In a robot's wheel drive, a hollow axle slips over the gearmotor's shaft. One part has to lock the two together and also stop the axle from being pulled outward through its bearing.

From the gearbox face, along the axle:

- Housing wall ends at 9.2 mm.
- Set screw, 1/4-20 × 9.5 mm, on the radius at 17.5 mm. It passes a 6.5 mm hole in the 12.67 mm axle and bears on the shaft's flat, 3 mm from the axis and 5.2 mm wide. Nothing may stick out to catch wires.
- Bearing's inner ring begins at 60 mm: 12.7 mm bore, 17.5 mm outside. Seals next to it must not be touched.
- The part is fitted from outside, through the empty 28.55 mm bearing seat.
- Peak torque 8.8 N m; outward pull 52 N.
- Four per robot, 800 a year.

Two jobs 40 mm apart make this a collar with a long nose. The head holds the screw, and the nose reaches the bearing.

The head is 25.4 mm across, so it passes the 28.55 mm seat, and 11.1 mm wide, centred on the screw. That leaves 2.75 mm to the housing wall. The screw ends 12.5 mm from the axis, just below the head's surface. At peak torque the flat's edge pushes the screw out with 8.8/0.0026 = 3.4 kN. Over 6.1 mm of thread, counting half its cylinder as metal, that is about 56 MPa in shear.

The nose is 17 mm across, inside the ring's 17.5 mm, so it presses on the ring and stays off the seal. Overall length is 48.03 mm, to meet the ring's face. The bore is 12.8 mm.

It is turned from free-cutting bar, with nose and bore in one chucking so that the end is square, then tapped and zinc plated.

The part in build123d (millimetres):

```python
"""Inner collar. Its set screw stands in the axle's cross hole, and its nose holds the axle against outward pull.

The head's end lies on z = 0, 11.95 mm from the gearbox face; z runs along the axle toward the bearing.
"""

from build123d import *

TUB_W = 381
WALL_X = TUB_W / 2
TUBE_DEEP = 63.5
SPIGOT_H = 3.5
PLATE_T = 4.76
SPACER_H = 1.59
BEARING_W = 7.94
BEARING_FLANGE_W = 1.57
COLLAR_D, COLLAR_W = 25.4, 11.1
NOSE_D, NOSE_BORE = 17, 12.8  # of the inner collar; it bears on the bearing's inner ring
PLATE_X = WALL_X - TUBE_DEEP + SPIGOT_H - SPACER_H  # outer face of the plate that the gearbox is screwed to
GEARBOX_X = PLATE_X - PLATE_T
SHIM_X = WALL_X + BEARING_FLANGE_W
SET_SCREW_AT = 17.5  # from the gearbox face
INNER_COLLAR_X = GEARBOX_X + SET_SCREW_AT - COLLAR_W / 2
INNER_COLLAR_L = SHIM_X - BEARING_W - INNER_COLLAR_X
SEAT_LEAD_IN = 0.3
UNC_1_4 = (6.35, 1.27)
UP = (Align.CENTER, Align.CENTER, Align.MIN)

with BuildPart() as collar:
    Cylinder(COLLAR_D / 2, COLLAR_W, align=UP)
    Cylinder(NOSE_D / 2, INNER_COLLAR_L, align=UP)
    Hole(NOSE_BORE / 2)
    ends = collar.edges().group_by(Axis.Z)
    chamfer(ends[0] + ends[-1], SEAT_LEAD_IN)
    with Locations(Location((0, 0, COLLAR_W / 2), (-90, 0, 0))):  # tapped 1/4-20
        Cylinder(UNC_1_4[0] / 2, COLLAR_D, align=UP, mode=Mode.SUBTRACT)

result = collar.part
```
